- Passes a gearmotor's torque to a plastic belt pulley, in chlorinated water outside the motor's seals.
- Datum: the point on the motor shaft where its flat begins; distances run outward.
- Motor shaft: 8 mm, flat 3 mm from the axis, ends at 15 mm. The fixed seal housing, 25 mm across, ends at −1 mm.
- Pulley: acetal, with a square socket that opens at 11.5 mm and ends at 24.5 mm. It is 13.4 mm across at its mouth and 13.1 mm at its bottom. Its corners are rounded, with a radius of 1 mm at the mouth and 0.9 mm at the bottom.
- The pulley has its own bearing; the part must not force the two axes into line.
- Torque: 3 N m in work, 6 N m at peak, reversing, 43 rpm.
- It must come off again for a change of seals.
- One per machine, 20,000 a year.

Two axes that may be slightly out of line call for a loose positive drive. I use a 13 mm square with 0.07 to 0.2 mm of play a side in the socket. It is 13.5 mm long, so it starts before the socket's mouth, and it presses the acetal with about 11 MPa at 6 N m, which acetal bears. The square is turned down to 17.4 mm across its corners, over its whole length. At the collar's 18 mm they would foul the socket's rounded corners by up to 0.08 mm, and the square would jam; 17.4 mm leaves at least 0.07 mm there too.

The rest is a collar of 18 mm, turned from 316 bar because it is always wet. Its 8 mm bore is reamed to sit true on the motor shaft. The four flats of the square and the tapped hole follow on the mill.

One M5 set screw, 5.5 mm from the inner end, bears on the shaft's flat and can be undone for service. With a 3.5 mm flat point the flat can only tip against it at 6 N m / 1.75 mm = 3.4 kN. The screw has to be tightened to that, and this joint needs a reversing test. The part is 24 mm long and stops short of the socket's bottom.

The model, in build123d:

```python
"""Output shaft. Sits on the gearmotor's shaft outside the seals. Its square has play in the pulley, which runs in a bush of its own."""

import math
from build123d import *

DRAFT = 1
SHAFT_D = 8
OUTPUT_LENGTH = 24
COLLAR_D = 18
SET_SCREW_AT = 5.5
SET_SCREW = (5, 6)
SQUARE, SQUARE_LENGTH = 13, 13.5
SQUARE_CORNERS = 17.4  # across them; at the collar's 18 they would foul the socket's rounded corners


def level(z):
    """Sketch plane for x and y."""
    return Plane.XY.offset(z)


def side(x):
    """Sketch plane for y and z; it faces +x."""
    return Plane.YZ.offset(x)


def discs(plane, diameter, *centres):
    with BuildSketch(plane) as sketch:
        with Locations(*centres or [(0, 0)]):
            Circle(diameter / 2)
    return sketch.sketch


def spokes(plane, count, inner, outer, root, tip=None, start=0):
    """A ring of radial ribs or fins, root wide inside and tip wide outside."""
    with BuildSketch(plane) as sketch:
        with PolarLocations(0, count, start):
            Polygon((inner, -root / 2), (outer, -(tip or root) / 2), (outer, (tip or root) / 2), (inner, root / 2), align=None)
    return sketch.sketch


def outline(plane, *corners):
    """A closed outline. A corner is (u, v), or (u, v) of a point on an arc and then of its end; a radius may follow."""
    ends = [corner[2:] if len(corner) > 3 else corner for corner in corners]
    with BuildSketch(plane) as sketch:
        with BuildLine():
            for start, end, corner in zip(ends[-1:] + ends, ends, corners):
                ThreePointArc(start[:2], corner[:2], end[:2]) if len(corner) > 3 else Line(start[:2], end[:2])
        make_face()
        for end in ends:
            if len(end) == 3:
                fillet(sketch.vertices().sort_by_distance((*end[:2], 0))[0], end[2])
    return sketch.sketch


def drafted(sketch, depth, angle=DRAFT):
    """A sketch extruded so that it narrows by the draft angle; a negative depth goes against its plane."""
    solids = []
    for face in sketch.faces():
        way = face.normal_at() * math.copysign(1, depth)
        solid = extrude(face, abs(depth), dir=way, mode=Mode.PRIVATE).solid()
        walls = [wall for wall in solid.faces() if abs(wall.normal_at().dot(way)) < 0.5]
        solids.append(solid.draft(walls, Plane(face.center(), z_dir=way), angle) if angle else solid)
    return Compound(solids)


def pocket(sketch, depth, angle=0):
    add(drafted(sketch, depth, angle), mode=Mode.SUBTRACT)


def turned(*corners):
    """Revolves a half section, given as radius and height, about z."""
    revolve(outline(Plane.XZ, *corners), Axis.Z)


SHAFT_CHAMFER = 0.5

bore, collar, corner = SHAFT_D / 2, COLLAR_D / 2, SQUARE_CORNERS / 2
square_start = OUTPUT_LENGTH - SQUARE_LENGTH
with BuildPart() as shaft:
    turned((bore, SHAFT_CHAMFER), (bore + SHAFT_CHAMFER, 0), (collar - SHAFT_CHAMFER, 0), (collar, SHAFT_CHAMFER), (collar, square_start), (corner, square_start), (corner, OUTPUT_LENGTH - 1), (corner - 1, OUTPUT_LENGTH), (bore, OUTPUT_LENGTH))
    pocket(spokes(level(OUTPUT_LENGTH), 4, SQUARE / 2, COLLAR_D, SQUARE), -SQUARE_LENGTH)
    pocket(discs(side(0), SET_SCREW[0], (0, SET_SCREW_AT)), COLLAR_D)

result = shaft.part
```
